Rack posts have either 7.1 mm round holes or 9.5 mm square ones, in flanges 1.5 to 3 mm thick. This pin carries a rail's end in the round holes directly, and in the square ones through a removable sleeve screwed over it. It is fixed in a 4.2 mm hole in a 2.5 mm steel end wall, whose front face is the datum. The flange may float between that face and a catch 3.7 mm in front of it. The sleeve has a 6.9 mm bore, 5.3 mm deep, then an M5 thread up to its end at 8.5 mm. An enclosure's ear seats at that plane, so nothing may stand beyond it. A sideways push puts up to 190 N across one pin. Every year 160,000 are used, indoors.

At 160,000 a year I cold head the pin from C10C wire, roll its thread and zinc plate it. The steel stays soft enough to stake.

The root is 6.8 mm in diameter, which leaves 0.3 mm in a round hole. It is 4.1 mm long with a 0.5 mm lead-in. So it still bears on most of a thin flange that has drifted out to the catch. With the flange's far side at the catch, 190 N bends the pin with 0.7 N·m, or about 112 MPa in its 4 mm tail.

In front of the root a 4.5 mm neck gives the thread a run-out, and M5 continues to 8.5 mm, flush with the sleeve's end. Behind the shoulder a 4 mm tail passes through the wall and is set to a head of 5.8 mm.

The model, in CadQuery:

```python
"""Pin."""

import cadquery as cq

RIVET_D = 4
BRACKET_T = 2.5
PIN_L = 8.5
ROOT_D = 6.8
ROOT_L = 4.1
NECK_D = 4.5
SCREW = 5
SCREW_PITCH = 0.8
STAKE_D, STAKE_K = 5.8, 0.9


def staked_tail(d, head, grip):
    """Half section of a solid tail below its shoulder, as set."""
    return [(0, -grip - STAKE_K), (head / 2, -grip - STAKE_K), (head / 2, -grip), (d / 2, -grip), (d / 2, 0)]


def pin_nose(tip_d):
    """Half section of a pin: the root with its lead-in, the thread's run-out, and the threaded tip."""
    return [(ROOT_D / 2, 0), (ROOT_D / 2, ROOT_L - 0.5), (ROOT_D / 2 - 0.5, ROOT_L), (NECK_D / 2, ROOT_L), (NECK_D / 2, ROOT_L + SCREW_PITCH / 2),
            (tip_d / 2, ROOT_L + SCREW_PITCH), (tip_d / 2, PIN_L), (0, PIN_L)]


PIN_TAIL = staked_tail(RIVET_D, STAKE_D, BRACKET_T)
points = PIN_TAIL + pin_nose(SCREW)

result = cq.Workplane("XZ").polyline(points).close().revolve(360, (0, 0, 0), (0, 1, 0))
```
